- Crank on an upright motor shaft; it drives a tube mixer's tray round a 3.6 mm circle at up to 2,500 rpm.
- Heights in mm from the shaft's end, upward positive.
- Shaft: 8 mm, with a flat 3.5 from its axis along the top 12.5 and a 0.8 chamfer round its end.
- Ball bearing 15 x 28 x 7, from -5.5 to +1.5, its axis 1.8 from the shaft's. The tray's weight must not reach the shaft through it.
- The bearing carries 234 N sideways, turning with the shaft.
- Bearing holder, centred on the bearing: a cavity 45 across from -12.5 to -6.5, then a 1 mm lip bored 25.
- With the tray fitted, tools reach in only through a 3.5 mm hole in the holder at -9.6.
- It should offset part of the pull of 0.7 kg of tray parts.
- Yearly need: 1,200.

Steel suits both jobs here: it gives the counterweight mass in little room, and it carries the load where the journal is thin. With the shaft's bore 1.8 mm off centre, the journal's thinnest wall is 7.5 - 4 - 1.8 = 1.7 mm. A free-cutting grade is turned from bar about the journal's axis; the offset bore and the counterweight's outline are then milled.

The journal is 14.99 mm, so the bearing's inner ring slides on it. It may, because the load turns with the journal and always presses the same side of that ring. The hub ends 1.2 mm below the ring, which keeps the tray's weight off the shaft. The bore is blind, and its floor on the shaft's end sets the height.

The counterweight is a half disc, 44 mm across and 4.5 mm thick, opposite the throw. Being centred on the journal, like the holder, it keeps 0.5 mm of clearance all the way round. An M4 set screw presses on the flat from the other side, where the hub's wall is thickest at 6.8 mm.

The model, in build123d:

```python
"""Eccentric. The journal is on the z axis, the motor's bore THROW behind it; z = 0 is the underside, 12.5 below the shaft's end."""

from build123d import *

UP = (Align.CENTER, Align.CENTER, Align.MIN)
THROW = 1.8  # half the orbit
SHAFT_D = 8
BEARING_BORE = 15
BEARING_W = 7
JOURNAL_D, FLOAT = BEARING_BORE - 0.01, 1.2  # g6: the inner ring floats above the hub, so the tray's weight stays off the motor's shaft
HOLDER_H = 14
SKIRT_D = 45
WEIGHT_D, WEIGHT_T, WEIGHT_R = SKIRT_D - 1, 4.5, 7.5
HUB_D, HUB_H, JOURNAL_CHAMFER = 18, HOLDER_H - BEARING_W - FLOAT, 0.5
SHAFT_SEAT, REAM_STOCK, REAM_SHORT = 12.5, 0.2, 0.6  # the blind bore's floor stands on the shaft's end

with BuildPart() as eccentric:
    with BuildSketch() as weight:
        Circle(WEIGHT_D / 2)
        Rectangle(WEIGHT_D, WEIGHT_D, align=(Align.CENTER, Align.MIN), mode=Mode.SUBTRACT)
        Circle(HUB_D / 2)
        fillet(weight.vertices().filter_by_position(Axis.X, -HUB_D / 2, HUB_D / 2), WEIGHT_R)
    extrude(amount=WEIGHT_T)
    Cylinder(HUB_D / 2, HUB_H, align=UP)
    Cylinder(JOURNAL_D / 2, HOLDER_H, align=UP)
    chamfer(eccentric.edges().sort_by(Axis.Z)[-1], JOURNAL_CHAMFER)
    with Locations((0, -THROW)):
        Cylinder((SHAFT_D - REAM_STOCK) / 2, SHAFT_SEAT, align=UP, mode=Mode.SUBTRACT)
        Cylinder(SHAFT_D / 2, SHAFT_SEAT - REAM_SHORT, align=UP, mode=Mode.SUBTRACT)
    with Locations(Location((0, -THROW, HUB_H / 2), (-90, 0, 0))):
        Cylinder(2, HUB_D, align=UP, mode=Mode.SUBTRACT)

result = eccentric.part
```
